- Turns one joint of a water cannon through a bronze wheel, and holds it when the motor is off.
- Wheel: module 1.75, 60 teeth, cut for a single-start right-hand worm of 22 mm pitch diameter, centres 63.7 mm apart. Up to 80 N m on the wheel, either way.
- Datum along the worm: the wheel's axis. Bearings (15 x 35 x 11) sit from −47 to −36 and from 40 to 51 mm.
- The worm goes in through a 27 mm bore.
- Motor end: a 16 mm dog starts at 62 mm, with a slot 5 wide and 7.5 deep.
- Other end, on one of the cannon's two joints: a hand knob with an 11 mm bore, from −77 to −59, and a set screw at −68. A 10 mm ratchet spanner must fit too.
- Greased, but water may get in.
- 240 a year.

Holding without power sets the thread. One start of 5.515 mm lead on 22 mm gives a lead angle of 4.6°, which locks as long as friction stays above about 0.08.

The worm slides under load and may get wet, so it is 420 stainless: turned with a form tool, hardened, ground on its journals and polished. The thread is 36 mm long and 25.5 mm across, and passes the 27 mm bore.

At 80 N m the wheel pushes along the worm with 80 / 0.0527 = 1.5 kN. Shoulders of 17.2 mm beside the 15.01 mm journals are too low to pass this straight to a bearing: they stand 1.1 mm high, the corner of a bearing's inner ring can take 1 mm of that, and such bearings need a shoulder of at least 19.2 mm. So both shoulders stand 2 mm short of the bearings, at −34 and 38 mm, with the journals carried on to them, and the joint's designer is asked for a ring of hardened 420 stainless, 15.1 x 20 x 2 mm, between each shoulder and its bearing. Without the rings the worm could slide 2 mm away from the motor, and after 0.5 mm the other way its tang would meet the floor of the dog's slot and push on the motor. A shoulder bears on its ring over 54 mm², at 28 MPa. The rings are loose because a collar of 20 mm on the worm would not pass the wheel's teeth at the end that goes in first; the other end takes the same ring.

A 4.9 mm tang enters the dog's slot by 7 mm. It drives without play worth noting, and the motor pulls straight off.

The other end is 10.96 mm round, with a 10 mm hexagon milled on its last 20 mm. The knob's set screw bears on one of its flats, and the 7 mm that stand beyond the knob take the spanner.

CAD program (CadQuery, mm):

```python
"""Worm."""

import math
import cadquery as cq

WORM_MODULE = 1.75
WORM_D = 22
LEAD_ANGLE = math.degrees(math.asin(WORM_MODULE / WORM_D))
WORM_LEAD = round(math.pi * WORM_MODULE / math.cos(math.radians(LEAD_ANGLE)), 3)
WORM_HALF = 18
WORM_BEARING = (15, 35, 11)
WORM_SEATS = (-47, 40)
THRUST_RING_T = 2  # a loose ring between each shoulder and its bearing
DOG_AT = 62
DOG_D = 16
TANG_W = 5
TANG_LONG = 7
KNOB_GRUB_AT, KNOB_BORE, WORM_HEX = -68, 11, 10
GRIP = 0.02
LEAD_IN = 0.5

WORM_TIP, WORM_ROOT = WORM_D / 2 + WORM_MODULE, WORM_D / 2 - 1.25 * WORM_MODULE
WORM_GAP = WORM_LEAD / 2 - 2.5 * WORM_MODULE * math.tan(math.radians(20))  # width of the thread's groove at its root
WORM_ENDS, WORM_SHOULDERS = (KNOB_GRUB_AT - 16, DOG_AT + TANG_LONG), (KNOB_GRUB_AT + 9, DOG_AT - 1)
WORM_JOURNAL, HEX_END, TANG_PLAY = WORM_BEARING[0] + GRIP / 2, KNOB_GRUB_AT + 4, 0.1

r, body, tail = WORM_JOURNAL / 2, WORM_ROOT - 0.2, KNOB_BORE / 2 - 0.02
first, last = WORM_SEATS[0] + WORM_BEARING[2] + THRUST_RING_T, WORM_SEATS[1] - THRUST_RING_T
flank = WORM_GAP / 2 + (WORM_TIP + 0.3 - WORM_ROOT) * math.tan(math.radians(20))

turn = (
    cq.Workplane("XZ")
    .polyline([
        (WORM_ROOT, -WORM_GAP / 2),
        (WORM_TIP + 0.3, -flank),
        (WORM_TIP + 0.3, flank),
        (WORM_ROOT, WORM_GAP / 2),
    ])
    .close()
    .sweep(cq.Workplane(obj=cq.Wire.makeHelix(WORM_LEAD, WORM_LEAD, WORM_D / 2)), isFrenet=True)
)

worm = (
    cq.Workplane("XZ")
    .polyline([
        (0, WORM_ENDS[0]),
        (tail - 0.8, WORM_ENDS[0]),
        (tail, WORM_ENDS[0] + 0.8),
        (tail, WORM_SHOULDERS[0]),
        (r - LEAD_IN, WORM_SHOULDERS[0]),
        (r, WORM_SHOULDERS[0] + LEAD_IN),
        (r, first),
        (body, first),
        (body, -WORM_HALF),
        (WORM_TIP, -WORM_HALF),
        (WORM_TIP, WORM_HALF),
        (body, WORM_HALF),
        (body, last),
        (r, last),
        (r, WORM_ENDS[1] - LEAD_IN),
        (r - LEAD_IN, WORM_ENDS[1]),
        (0, WORM_ENDS[1]),
    ])
    .close()
    .revolve(360, (0, 0, 0), (0, 1, 0))
)

hex_radius = WORM_HEX / 2 / math.cos(math.radians(30))
hex_corners = [
    (hex_radius * math.cos(math.radians(a)), hex_radius * math.sin(math.radians(a)))
    for a in range(30, 390, 60)
]
around_hex = (
    cq.Workplane("XY", origin=(0, 0, WORM_ENDS[0]))
    .circle(KNOB_BORE)
    .polyline(hex_corners)
    .close()
    .extrude(HEX_END - WORM_ENDS[0])
)
around_tang = (
    cq.Workplane("XY", origin=(0, 0, WORM_SHOULDERS[1]))
    .circle(DOG_D)
    .rect(TANG_W - TANG_PLAY, DOG_D)
    .extrude(WORM_ENDS[1] - WORM_SHOULDERS[1])
)
worm = worm.cut(around_hex).cut(around_tang)

for k in range(-4, 4):
    worm = worm.cut(turn.translate((0, 0, k * WORM_LEAD)))

result = worm
```
